This wall closes one end of a steel busway box and gives the door something to latch and padlock to. The box is a channel 240.96 mm wide inside, of 1.52 mm sheet bent to a 1.52 mm inside radius; measured from the outer face of its back, the wall has the height from 1.52 mm to the shut door at 200 mm, and on its centre line it meets a hasp and a spring catch, whose 4 mm rivets lie at 147, 157 and 190 mm. With the padlock on, a 150 N pull at the door's free edge arrives through the hasp; the room is dry, IP20 is enough, and 1,500 are needed a year.

Closing the channel and anchoring the hasp takes one folded piece. It is 1.52 mm DC01, the same gauge as the channel, so a spot weld heats both sheets alike. The laser cuts the outline and the three 4.1 mm rivet holes, and the brake makes two bends.

The flanges turn 13 mm inward and lie against the channel's sides. After the bend about 10 mm of each is flat, which is where the welds go. The back edge simply stands on the channel, and the front edge stays plain.

Each back corner has a notch 5 mm wide and 2 mm high. Without it, the square corner would ride up on the channel's bend radius. The small opening left there is far below the 12.5 mm that IP20 has to keep out.

The padlock load is light: 150 N over three rivets bears on the sheet with 50/(4.1 × 1.52) = 8 MPa.

The model, in FreeCAD:

```python
"""Line end wall."""

import FreeCAD as App
import Part
from FreeCAD import Vector

SHEET = 1.52
SIDES = (1, -1)
WIDTH, DEPTH, FLANGE = 244, 200, 13
INSIDE = WIDTH / 2 - SHEET
CATCH_RIVETS = (147, 157)
HASP_RIVET = 190


def rounded_block(x, y, r):
    """A block from x, y to each side, with its two upright edges at x rounded."""
    box = Part.makeBox(FLANGE, 2 * y, DEPTH - SHEET, Vector(x, -y, SHEET))
    edges = [
        e for e in box.Edges
        if abs(e.BoundBox.XMax - x) < 1e-4 and e.BoundBox.ZLength > 1
    ]
    return box.makeFillet(r, edges)


# Sheet bent with an inside radius of one thickness
wall = rounded_block(0, INSIDE, 2 * SHEET).cut(rounded_block(SHEET, INSIDE - SHEET, SHEET))

for s in SIDES:
    y = min(s * (INSIDE - 5), s * INSIDE)
    wall = wall.cut(Part.makeBox(FLANGE, 5, 3.5, Vector(0, y, 0)))

for z in (*CATCH_RIVETS, HASP_RIVET):
    wall = wall.cut(Part.makeCylinder(4.1 / 2, 3 * SHEET, Vector(-SHEET, 0, z), Vector(1, 0, 0)))

result = wall
Part.show(result)
```
